- Job: the suction mouth and standing foot of a pool cleaner. It also carries two soft discs that turn on it.
- Datum: floor at z = 0, disc axis at x = y = 0, front toward −y.
- Above: the body's flange, 3 thick, underside at z = 38.3. It is faceted, 116 wide, from y = −62 to 74, with 1 mm bevels. The joint must hold suction and come apart by hand.
- Round it: two disc hubs bored 91, stacked from z = 14.2 to 19.2. They turn freely, but only about 20° each way.
- For that limit, the lower disc has a 7 mm peg on each side, at radius 57 and 8° forward of the x axis, up to z = 26.
- The sucked-down discs load it with about 25 N.
- Gravel of 8 mm and leaves must enter from every side.
- Chlorinated water; 30,000 a year.

The joint has to seal and still come off by hand, so the foot is soft: injection-moulded TPU, of a polyether grade, since polyester grades break down in pool water. Its hollow rim takes the flange. The lip's opening measures 368 round against the flange's 417, so it stretches 13% going on. Twelve ribs below stand 0.5 into the flange's space; they centre it and press it up against the lip.

The groove inside the rim has rounded edges, so the moulding strips off its steel core.

Eight treads hold the sole 11 off the floor, which clears 8 mm gravel. The mouth is about 85 across.

The discs turn on a neck of 90, kept from below by a sole of 108 with a rounded edge for pushing them on. Two lugs reach down to z = 20, 0.8 above the hubs. Their front faces at y = 15 stop the pegs after about 20°.

The part in FreeCAD (millimetres):

```python
"""Foot pad."""

import FreeCAD as App
import Part
from FreeCAD import Vector
from math import cos, radians, sin, tan

RIB_DRAFT = 0.7
FIT = 0.1
LEAD = 0.5
RIM_OUTLINE = [(26, -70), (66, -29), (66, 27), (46, 57), (39, 57), (23, 82)]
RIM_OPENING = [(20, -54), (50, -21), (50, 23), (17, 71)]
RIM_Z0, RIM_Z1, RIM_ROUND, RIM_UNDER_ROUND, LIP_ROUND = 32, 44, 5, 3, 1.5
LUG_X, LUG_Y, LUG_Z, LUG_LENGTH, LUG_WALL = 63, 15, 20, 18, 5
FOOT_WALL, NECK_R, GROOVE_ROUND = 2.7, 45, 3  # the rim's groove is half round, so that it strips off its steel
FLANGE_INSET, FLANGE_LEAD = 8, 1  # the lip stretches 13% over the flange's bevelled edge
FOOT_RIBS, FOOT_RIB_T, FOOT_RIB_SQUEEZE = 12, 2.4, 0.5  # they centre the flange, and press it against the lip
SOLE_R, SOLE_TOP, SOLE_ROUND = 54, 14, 2  # the sole carries the discs' hubs, which slip on over its rounded edge
TREADS, TREAD_AT, TREAD_LENGTH, TREAD_W, TREAD_H = 8, 47.5, 8.5, 6, 11  # leaves and gravel pass between the treads from every side
FLANGE_Z1 = RIM_Z1 - FOOT_WALL
FLANGE_Z0 = FLANGE_Z1 - 3
ORIGIN, UP = Vector(0, 0, 0), Vector(0, 0, 1)


def lean(depth, angle):
    return depth * tan(radians(angle))


def both_sides(half):
    return [*half, *((-x, y) for x, y in reversed(half))]


def outline(points):
    return Part.Face(Part.makePolygon([Vector(x, y, 0) for x, y in [*points, points[0]]]))


def prism(face, z, height):
    return face.translated(Vector(0, 0, z)).extrude(Vector(0, 0, height))


def level_edges(shape):
    return [e for e in shape.Edges if abs(e.Vertexes[0].Z - e.Vertexes[-1].Z) < 0.01]


def rim_outline(inset=0):
    rim = outline(both_sides(RIM_OUTLINE))
    if inset:
        rim = rim.makeOffset2D(-inset, join=2)
    return rim


def flange():
    """The inner body's flange, which also cuts its seat in the foot's ribs."""
    plate = prism(rim_outline(FLANGE_INSET), FLANGE_Z0, FLANGE_Z1 - FLANGE_Z0)
    return plate.makeChamfer(FLANGE_LEAD, level_edges(plate))


def foot_groove():
    """The hollow of the foot's rim."""
    groove = prism(rim_outline(FOOT_WALL), RIM_Z0 + FOOT_WALL, FLANGE_Z1 - RIM_Z0 - FOOT_WALL)
    return groove.makeFillet(GROOVE_ROUND, level_edges(groove))


def foot_tread():
    """A tread with its length along y, wider towards the sole."""
    height = TREAD_H + SOLE_ROUND / 2
    r0 = TREAD_W / 2
    r1 = r0 + lean(height, 2)
    half = (TREAD_LENGTH - TREAD_W) / 2
    section = [(-r0, 0), (r0, 0), (r1, height), (-r1, height), (-r0, 0)]
    middle = Part.Face(Part.makePolygon([Vector(x, -half, z) for x, z in section])).extrude(Vector(0, 2 * half, 0))
    end = Part.makeCone(r0, r1, height, Vector(0, half, 0), UP, 180)
    tread = middle.multiFuse([end, end.rotated(ORIGIN, UP, 180)]).removeSplitter()
    tread = tread.makeFillet(1, [e for e in tread.Edges if e.CenterOfMass.z < 0.01])
    return tread.translated(Vector(0, TREAD_AT, 0))


bore, floor = NECK_R - FOOT_WALL, RIM_Z0 + FOOT_WALL
opening = outline(both_sides(RIM_OPENING))

# faceted rim
foot = prism(rim_outline(), RIM_Z0, RIM_Z1 - RIM_Z0)
foot = foot.makeFillet(RIM_ROUND, [e for e in foot.Edges if e.CenterOfMass.z > RIM_Z1 - 0.01])
foot = foot.makeFillet(RIM_UNDER_ROUND, [e for e in foot.Edges if e.CenterOfMass.z < RIM_Z0 + 0.01])

# neck, sole and treads
neck_points = [
    (SOLE_R, TREAD_H + SOLE_ROUND),
    (SOLE_R, SOLE_TOP - FIT),
    (NECK_R, SOLE_TOP),
    (NECK_R, RIM_Z0),
    (0, RIM_Z0),
    (0, TREAD_H),
    (SOLE_R - SOLE_ROUND, TREAD_H),
]
neck_line = Part.makePolygon([Vector(r, 0, z) for r, z in neck_points])
sole_round = Part.Arc(
    Vector(SOLE_R - SOLE_ROUND, 0, TREAD_H),
    Vector(SOLE_R - SOLE_ROUND + SOLE_ROUND * sin(radians(45)), 0, TREAD_H + SOLE_ROUND - SOLE_ROUND * cos(radians(45))),
    Vector(SOLE_R, 0, TREAD_H + SOLE_ROUND),
)
neck = Part.Face(Part.Wire([*neck_line.Edges, sole_round.toShape()])).revolve(ORIGIN, UP, 360)
foot = foot.fuse(neck).removeSplitter()
tread = foot_tread()
treads = [tread.rotated(ORIGIN, UP, (i + 0.5) * 360 / TREADS) for i in range(TREADS)]
foot = foot.multiFuse(treads).removeSplitter()

# two lugs hold the discs down and stop their pegs
inner, back, end = LUG_X - LUG_WALL, LUG_Y + LUG_WALL, LUG_Y + LUG_LENGTH
lugs = outline(both_sides([(LUG_X, LUG_Y), (LUG_X, end), (inner, end), (inner, back)]))
foot = foot.fuse(prism(lugs, LUG_Z, RIM_Z0 + RIM_UNDER_ROUND - LUG_Z)).removeSplitter()

# the rounded lip is stretched over the body's flange, and suction seals it there
foot = foot.cut(foot_groove())
foot = foot.cut(prism(opening, FLANGE_Z1, FOOT_WALL)).removeSplitter()
top = max(foot.Faces, key=lambda f: f.CenterOfMass.z)
lip = [e for w in top.Wires if not w.isSame(top.OuterWire) for e in w.Edges]
foot = foot.makeFillet(LIP_ROUND, lip)

rib_height = FLANGE_Z1 - FLANGE_LEAD - floor
rib_space = prism(rim_outline(FOOT_WALL - LEAD), floor, rib_height).cut(prism(opening, floor, rib_height))
rib_space = rib_space.cut(flange().translated(Vector(0, 0, FOOT_RIB_SQUEEZE)))
rib = Part.makeBox(2 * NECK_R, FOOT_RIB_T, rib_height, Vector(0, -FOOT_RIB_T / 2, floor))
ribs = [rib.rotated(ORIGIN, UP, (i + 0.5) * 360 / FOOT_RIBS).common(rib_space) for i in range(FOOT_RIBS)]
foot = foot.multiFuse(ribs).removeSplitter()

# mouth
foot = foot.cut(Part.makeCone(bore + lean(floor, RIB_DRAFT), bore, floor)).removeSplitter()

result = foot
Part.show(result)
```
